Two swinging ankle rests hang from a block that grips the 64 mm seat tube of a leg-training machine; this is the block's front half. The rear half carries the rests and is dowelled to the tube. From the tube's axis, its M8 threads begin 1 mm behind and are 16 mm deep: two lie 42 mm below, 26 mm to either side of the middle, and one lies 44 mm above in the middle, for a star knob with a 60 mm stud. An ankle pushes with up to 300 N, 305 mm below the tube, which pulls the halves apart with about 1.1 kN. The patient's legs hang to either side, so stay within 60 mm of the middle. It is wiped down often; 60 a year.

The load is small; the shape follows from the tube and the three screws. I mill it from a block of 6061-T6, first standing for the profile, then lying for the holes.

The profile runs from 52 mm below the axis to 57 mm above and is 86 mm wide. The half bore has the tube's own radius of 32 mm. The split face stops 1 mm short of the axis, so the halves clamp before they meet.

The front face lies 45 mm ahead of the axis: from there the knob's 60 mm stud reaches 15 mm behind it, with 14 mm in the thread. The lower screws sit in counterbores 20 mm deep, so that M8 × 40 screws reach equally far and no head stands out towards the legs. All three holes are 9 mm.

The front corners have a 3 mm radius. Tumbling breaks the other edges, and paint covers the outside.

CAD program (build123d, mm):

```python
"""Front clamp. The origin lies on the seat tube's axis, in the block's middle; x runs to the rear, y up and z along the tube."""

import math
from collections import namedtuple
from build123d import *

SEAT_TUBE_D = 64
BLOCK_W, BLOCK_FRONT, BLOCK_BOTTOM, BLOCK_TOP, BLOCK_GAP, BLOCK_CORNER = 86, 45, 52, 57, 1, 6
BLOCK_KNOB_Z, BLOCK_SCREWS = 44, (26, -42)
CLEAR = {3: 3.4, 4: 4.5, 5: 5.5, 6: 6.6, 8: 9, 10: 11}
SINK = {3: 6.8, 6: 13.5, 8: 18, 10: 22.5}
UP = (Align.CENTER, Align.CENTER, Align.MIN)
PX = (1, 0, 0)
SIDES = (-1, 1)
Bore = namedtuple("Bore", "at along d depth end tap tap_depth pitch sink ream", defaults=("through", 0, 0, 0, 0, False))


def tan(degrees):
    return math.tan(math.radians(degrees))


def clearance(at, along, size, depth, sunk=False):
    return Bore(at, along, CLEAR[size], depth, sink=SINK[size] if sunk else 0)


def drill(holes):
    """Cuts the holes into the part that is being built."""
    for hole in holes:
        with Locations(Plane(origin=hole.at, z_dir=hole.along)):
            Cylinder(hole.d / 2, hole.depth, align=UP, mode=Mode.SUBTRACT)
            if hole.tap:
                Cylinder(hole.tap / 2, hole.tap_depth, align=UP, mode=Mode.SUBTRACT)
            if hole.sink:
                Cone(hole.sink / 2, 0, hole.sink / 2, align=UP, mode=Mode.SUBTRACT)
            if hole.end == "point":
                with Locations((0, 0, hole.depth)):
                    Cone(hole.d / 2, 0, hole.d / 2 / tan(70), align=UP, mode=Mode.SUBTRACT)


BLOCK_SCREW_PLACES = [(BLOCK_SCREWS[1], s * BLOCK_SCREWS[0]) for s in SIDES]
BLOCK_SCREW_SEAT = 25
FRONT_BLOCK_HOLES = [*[clearance((-BLOCK_FRONT, y, z), PX, 8, BLOCK_FRONT - BLOCK_GAP) for y, z in BLOCK_SCREW_PLACES + [(BLOCK_KNOB_Z, 0)]],
                     *[Bore((-BLOCK_FRONT, y, z), PX, 14, BLOCK_FRONT - BLOCK_SCREW_SEAT, "flat") for y, z in BLOCK_SCREW_PLACES]]
side = -1
depth = BLOCK_FRONT
width = BLOCK_W
holes = FRONT_BLOCK_HOLES

with BuildPart() as half:
    with BuildSketch() as outline:
        Polygon(*[(side * x, y) for x, y in ((BLOCK_GAP, -BLOCK_BOTTOM), (depth, -BLOCK_BOTTOM), (depth, BLOCK_TOP), (BLOCK_GAP, BLOCK_TOP))][::side], align=None)
        fillet(outline.vertices().sort_by(Axis.X, reverse=side > 0)[:2], BLOCK_CORNER / 2)
        Circle(SEAT_TUBE_D / 2, mode=Mode.SUBTRACT)
    extrude(amount=width / 2, both=True)
    drill(holes)

result = half.part
```
